This is the fixed body of a robot joint: it holds motor and gear and passes their torque to the link. There are four per robot, 400 a year. Zero is the link's seam; z runs toward the output.

- Motor stator: 68 mm across, iron from z −3 to 5, windings 65 across up to 9.5. It gives off heat.
- Rotor bearing: 27 mm outside, z 10 to 14.
- Rotor shaft: its flange, 32 mm across, spins from z 15.5 to 20 and must stay free.
- Gear ring: 60 mm outside, seated at z 19, eight 3.4 mm holes on a 54 circle. It must be centred. Its screws are driven from the motor's side, before the stator goes in.
- Link: a bore of 82 mm from z −4 to 14, narrowing to 80.4 behind, with six radial M3 screws at z 7.
- Rear shield: against z −8.5, four M3 on a 74.6 circle.
- A turning ring with a bore of radius 35.4 starts at z 15.

Torque is 32 Nm rated and 74 peak; bending is 55 Nm.

Stator, bearing and gear must share one axis, so I turn their seats in one piece of 6061-T6. Aluminium also leads the motor's heat through a 7 mm wall into the link.

From the motor's side, a 68.04 mm bore takes the stator and ends in a step at z 5. A web beyond it holds the bearing in a 27.02 mm seat with a small lip in front. On the far side the gear sits on a flat face inside a rim 2 mm wide and 2.5 high, bored 60.02, which centres it. That rim keeps 3.4 mm from the turning ring.

Eight counterbores sink the gear's screw heads to z 14.5 and leave 4.5 mm of metal under them. With 3.4 kN a screw they grip 8 × 3.4 × 0.15 × 27 = 110 Nm, above the peak.

Outside, 81.96 mm fits the link and an 80 mm neck passes its narrow part. Each radial screw carries 74 / 0.041 / 6 = 300 N.

The model, in build123d:

```python
"""Large housing."""

import math
from types import SimpleNamespace as Sizes
from build123d import *

FIT = 0.02  # comes off the radius of a spigot
SLIDE = 0.01  # goes on the radius of a bearing's bore: H7
BREAK = 0.3  # broken edge
LARGE = Sizes(
    name="Large", skin=46, band=29, collar=3, cap=40, rated=32, peak=74, speed=80, motor="65 W, 0.45 N m, 1 N m peak at 8 A, 0.9 ohm",
    sleeve=44.5, spigot=43, seat=41, stop=40.2, neck=40, lap=10, shoulder=4, radial_screws=6, radial_at=7,
    housing_rear=-8.5, shield=2, stator=34, stator_bore=20, winding=32.5, stack=(-3, 5), coils=(-6.5, 9.5), rear_circle=37.3, rear_screw=3, rear_length=12,
    shaft=10, shaft_bore=8, shaft_end=-20, bearing="6704", bearing_seat=13.5, bearing_width=4, front_bearing=10, rear_bearing=-11,
    cam_flange=16, cam_seat=15.5, cam_circle=12.8, cam_screw=2.5, cam_length=8, cam_hub=3.5, cam_width=6,
    gear_size=17, gear_rating="51 N m average, 143 momentary", gear=30, teeth=21.7, gear_pilot=24, pilot=2.5, gear_z=(19, 25.5), gear_circle=27, gear_screw=3, gear_heads=14.5,
    cup_floor=42.5, boss=13.6, boss_z=(40, 45.5), hub=15, hub_circle=10, hub_screw=4,
    carrier_top=36, roller=(25, 33), roller_z=(38, 46), thread=48, nut=28, seal=18.5, nut_hole=2,
    output_bore=35.4, output_top=50, flange=39.5, plate=4, rim_circle=36.5, rim_screws=8, rim_screw=("ISO7380", 3, 10), windows=(17.5, 28.5), spoke=9,
    track=-22.5, cover_pilot=28, cover=30.5, post=3.9, slip=11, slip_length=42, slip_rings="24 rings of 24 V 2 A",
    grams=dict(stator=150, rotor=62, ring=62, cup=36, cam=43, inner=36, outer=44, race=3, bush=1.3, dowel=1.2, slip=26),
)
GEAR_SCREWS = 8
REAR_SCREWS = 4
GEAR_LIP = (2, 2.5)
PITCH = {2: 0.4, 2.5: 0.45, 3: 0.5, 4: 0.7, 5: 0.8, 6: 1, 8: 1.25, 12: 1.75}
CLEAR = {2: 2.4, 2.5: 2.9, 3: 3.4, 4: 4.5, 5: 5.5, 6: 6.6, 8: 9}
HEADS = {  # across, high
    "ISO4762": {2: (3.8, 2), 2.5: (4.5, 2.5), 3: (5.5, 3), 4: (7, 4), 5: (8.5, 5), 6: (10, 6), 8: (13, 8)},
    "ISO7380": {2.5: (4.7, 1.4), 3: (5.7, 1.65), 4: (7.6, 2.2)},
    "ISO10642": {3: (6.72, 1.86), 8: (17.92, 4.96)},
    "TAPPING": {2.2: (4.2, 1.8), 2.9: (5.5, 2.4), 4.2: (8, 3.5)},
}


def polar(radius, angle):
    return radius * math.cos(math.radians(angle)), radius * math.sin(math.radians(angle))


def circle_of(radius, count, start=0):
    return [polar(radius, start + 360 * k / count) for k in range(count)]


def chamfered(corners):
    """The points of a turned section (r, z); a third number chamfers that corner."""
    points = []
    for before, corner, after in zip(corners[-1:] + corners[:-1], corners, corners[1:] + corners[:1]):
        here = Vector(corner[:2])
        ends = [here + (Vector(other[:2]) - here).normalized() * corner[2] for other in (before, after)] if len(corner) > 2 else [here]
        points += [(round(end.X, 4), round(end.Y, 4)) for end in ends]
    return points


def half_section(corners):
    """A sketch to revolve about Z."""
    return Plane.XZ * Face(Wire.make_polygon(chamfered(corners)))


def holes(at, way, d, depth, tap=False, blind=False, sink=0, counterbore=None, ream=False):
    """A set of holes from the points `at`. way: into the metal, or "radial" toward the Z axis. depth: of the thread, if tapped."""
    ways = [Vector(-p[0], -p[1], 0).normalized() if way == "radial" else Vector(way) for p in at]
    drill = round(d - PITCH[d], 2) if tap else d
    return Sizes(at=[Vector(p) for p in at], ways=ways, d=d, drill=drill, depth=depth, drilled=depth + (2 * PITCH[d] if tap and blind else 0),
                 tap=tap, blind=blind, sink=sink, counterbore=counterbore, ream=ream)


def on(z, points):
    return [(x, y, z) for x, y in points]


def drilled(*sets):
    """The solids that sets of holes take away."""
    cutters = []
    for h in sets:
        mouth = [(h.d / 2, 0.5)]
        if h.sink:
            mouth = [(h.sink / 2 + 0.5, 0.5), (h.d / 2, (h.d - h.sink) / 2)]
        if h.counterbore:
            mouth = [(h.counterbore[0] / 2, 0.5), (h.counterbore[0] / 2, -h.counterbore[1]), (h.d / 2, -h.counterbore[1])]
        foot = [(h.d / 2, -h.depth - 0.5), (0, -h.depth - 0.5)]
        if h.blind:
            foot = [(h.d / 2, -h.depth), *([(h.drill / 2, -h.depth), (h.drill / 2, -h.drilled)] if h.tap else []), (0, -h.drilled - 0.3 * h.drill)]
        cutter = Solid.revolve(half_section([(0, 0.5), *mouth, *foot]), 360, Axis.Z)
        cutters += [cutter.moved(Location(Plane(at, z_dir=-way))) for at, way in zip(h.at, h.ways)]
    return cutters


def turned_part(section, *hole_sets):
    with BuildPart() as piece:
        revolve(half_section(section), Axis.Z)
        if hole_sets:
            add(drilled(*hole_sets), mode=Mode.SUBTRACT)
    return piece.part


UPWARD = (0, 0, 1)


def ring_top(m):
    return m.band / 2 - 0.5


def radial_points(m, radius, z):
    return on(z, circle_of(radius, m.radial_screws, 180 / m.radial_screws))


def housing_section(m):
    wall, face, seat, bore = m.front_bearing + m.bearing_width + 1, m.gear_z[0], m.bearing_seat + SLIDE, m.winding + 1
    lip, rim = m.gear + GEAR_LIP[0], face + GEAR_LIP[1]
    return [(m.stator + FIT, m.housing_rear, BREAK), (m.neck, m.housing_rear, BREAK), (m.neck, -m.shoulder), (m.seat - FIT, -m.shoulder, BREAK), (m.seat - FIT, ring_top(m), BREAK),
            (lip, ring_top(m)), (lip, rim, BREAK), (m.gear + SLIDE, rim, BREAK), (m.gear + SLIDE, face), (m.teeth + 0.8, face, BREAK), (m.teeth + 0.8, wall),
            (seat - 1, wall), (seat - 1, wall - 1), (seat, wall - 1), (seat, m.front_bearing, BREAK), (bore, m.front_bearing), (bore, m.stack[1]), (m.stator + FIT, m.stack[1])]


def gear_points(m):
    return circle_of(m.gear_circle, GEAR_SCREWS, 180 / GEAR_SCREWS)


def rear_points(m):
    return circle_of(m.rear_circle, REAR_SCREWS)


def housing_holes(m):
    head = HEADS["ISO4762"][m.gear_screw][0] + 0.3
    return [holes(on(m.front_bearing, gear_points(m)), UPWARD, CLEAR[m.gear_screw], m.gear_z[0] - m.front_bearing, counterbore=(head, m.gear_heads - m.front_bearing)),
            holes(on(m.housing_rear, rear_points(m)), UPWARD, m.rear_screw, 2 * m.rear_screw + 1, tap=True, blind=True),
            holes(radial_points(m, m.seat - FIT, m.radial_at), "radial", 3, m.seat - m.winding, tap=True)]


m = LARGE

result = turned_part(housing_section(m), *housing_holes(m))
```
